- The thumb's rest on a remote control's stick. Two per remote, 400,000 a year.
- Heights count from the stick's pivot.
- It sits on a round neck, 7 mm across, top at 17.6. The neck has a 3.9 mm bore down to 13.2.
- The stick tilts 25° each way about two axes, also about both at once. A fixed collar round it, 30 across, has its top at 8.8; the face outside it lies at 6. The cap must never touch either.
- The remote's height limit leaves room up to 29.
- Thumbs may be damp, and push sideways most of the time.
- It goes on last, by hand, without glue.

Sideways pushing needs grip more than height, so the cap is a low disc, 17.6 mm across, with its top at 19.5. The top is dished by 0.6 mm. Twenty-four grooves round the edge and a ring of sixteen dimples hold a damp thumb.

It is ABS and comes from a mould that opens straight along the stem.

A plain round stem, 4.0 mm in the 3.9 mm bore, would need about 177 N to press in if it were solid; a 2 mm hole lets its wall give, but only a little. With stem and neck both in ABS (2,300 MPa, friction 0.3), the fit would still bear at 15.8 MPa on 30.5 mm², which takes about 145 N. That is too much by hand, and it all goes through the stick's pivots. So the stem is 3.7 mm, with a 2 mm hole against a sink mark in the dish, and has three pointed ribs along it, 0.3 mm wide at the root, whose tips lie on a 4.0 mm circle. The tips crush by 0.05 mm: about 0.75 mm² in all at some 100 MPa presses with 75 N, so with the same friction it takes about 23 N to push home. It enters 3 mm and stops short of the bore's end, so the disc seats firmly on the neck.

A skirt 1 mm thick hangs down to 16.1, for a deeper edge without a thick disc. At 25° its low side is at 16.1 × cos 25° − 8.8 × sin 25° = 10.9, above the collar. On the diagonal it dips to about 8, but outside the collar.

The model, in CadQuery:

```python
"""Stick cap."""

import cadquery as cq

STICK_Z = 26
NECK_TOP = 43.6
THUMB_R = 8.8
THUMB_TOP = 45.5
THUMB_STEM = 4  # across the tips of the crush ribs
STEM_CORE = 3.7
CRUSH_RIBS, CRUSH_W = 3, 0.3

THUMB_FOOT = NECK_TOP - STICK_Z - 1.5

top, seat = THUMB_TOP - STICK_Z, NECK_TOP - STICK_Z
tip, stem = THUMB_STEM / 2, STEM_CORE / 2

profile = cq.Sketch().polygon([
    (0, seat), (1, seat), (1, seat - 3), (stem - 0.3, seat - 3), (stem, seat - 2.7), (stem, seat),
    (5.2, seat), (THUMB_R - 1.1, seat - 0.8), (THUMB_R - 1, THUMB_FOOT), (THUMB_R, THUMB_FOOT),
    (THUMB_R - 0.1, top - 1.4), (5.3, top), (3.2, top), (1.5, top - 0.6), (0, top - 0.6), (0, seat),
])
for r, z, radius in [(THUMB_R - 0.1, top - 1.4, 0.3), (5.3, top, 1), (3.2, top, 1), (1.5, top - 0.6, 2)]:
    profile = profile.reset().vertices(cq.selectors.NearestToPointSelector((r, z, 0))).fillet(radius)
profile.reset()

cap = cq.Workplane("XZ").placeSketch(profile).revolve(360, (0, 0, 0), (0, 1, 0))

crush = (
    cq.Workplane("XY", origin=(0, 0, seat - 2.7))
    .polyline([(2 * stem - tip, -CRUSH_W), (tip, 0), (2 * stem - tip, CRUSH_W)])  # CRUSH_W wide where it leaves the stem
    .close()
    .extrude(2.8)
)
for i in range(CRUSH_RIBS):
    cap = cap.union(crush.rotate((0, 0, 0), (0, 0, 1), i * 360 / CRUSH_RIBS))

groove = (
    cq.Workplane("XZ")
    .polyline([(5.3, top - 0.2), (THUMB_R + 0.5, top - 2), (THUMB_R + 0.5, top + 1), (5.3, top + 1)])
    .close()
    .extrude(0.25, both=True)
)
for i in range(24):
    cap = cap.cut(groove.rotate((0, 0, 0), (0, 0, 1), i * 360 / 24))

dimples = (
    cq.Workplane("XY", origin=(0, 0, top - 0.25))
    .polarArray(4.2, 0, 360, 16)
    .circle(0.35)
    .extrude(0.5)
)
cap = cap.cut(dimples)

result = cap
```
